Two bolts hold the leaf spring of a prosthetic foot against its ankle adapter. Their heads must not dig into the leaf, which is brittle across its thickness.

Design the piece that goes between bolt heads and leaf:

- Bolts: M6, 16 mm apart across the foot, heads 10 mm in diameter, 11 kN of preload each.
- Leaf: flat underside, about 48 mm wide here; pressure on it 50 MPa at most.
- The bolts are 22 mm long and pass 7.6 mm of leaf. They need at least 9 mm of thread in the adapter.
- A foam heel cushion is bonded round the piece, so it should have no sharp edges.
- Worn outdoors and wet; mass counts.
- 5,000 a year.

Bare bolt heads would press on about 44 mm² each, at 250 MPa, five times what the leaf is allowed. A plate of 32 × 20 mm with two 6.6 mm holes bears on 530 mm², and 22,200 / 530 = 42 MPa on average.

A thin plate doesn't press that evenly. At 4 mm it would spread each head's load over a circle of about 10 + 1.6 × 4 = 16.4 mm, which is 177 mm² without the hole, and 11,100 / 177 = 63 MPa is 13 MPa more than the leaf is allowed. So the plate is 6 mm thick, which adds 3 g. The circles grow to 19.6 mm, with 239 mm² of plate for each bolt, and 11,100 / 239 = 46 MPa.

Bolts of 22 mm would then have only 22 − 7.6 − 6 = 8.4 mm of thread in the adapter, less than the 9 mm they need. The adapter's designer is therefore asked for M6 bolts 25 mm long, which reach 25 − 7.6 − 6 = 11.4 mm into its 12 mm of thread. The heel cushion's designer is asked to make the plate's pocket in the foam and the sockets for the bolt heads both reach 2 mm deeper than for a 4 mm plate.

Aluminium 7075-T6 takes the 250 MPa under the heads at about half its yield and weighs a third of steel.

The outline is flat, so a laser cuts it from sheet without a tool. The corners have a 7 mm radius. Tumbling takes off the sharp edges that would cut into the foam, and anodising protects the plate in the wet.

CAD program (build123d, mm):

```python
"""Clamp plate."""

from build123d import *

BOLT_CLEAR_D = 6.6
BOLT_ALONG = 16
BOLT_PLACES = [(x, BOLT_ALONG) for x in (-8, 8)]  # x, and the place along the leaf, which doesn't shape the plate
CLAMP_W, CLAMP_L, CLAMP_T, CLAMP_R = 32, 20, 6, 7  # thick enough to spread the bolts' pull to 46 MPa on the leaf; it takes bolts 25 long

with BuildPart() as plate:
    with BuildSketch():
        RectangleRounded(CLAMP_W, CLAMP_L, CLAMP_R)
        with Locations(*((x, 0) for x, _ in BOLT_PLACES)):
            Circle(BOLT_CLEAR_D / 2, mode=Mode.SUBTRACT)
    extrude(amount=CLAMP_T)

result = plate.part
```
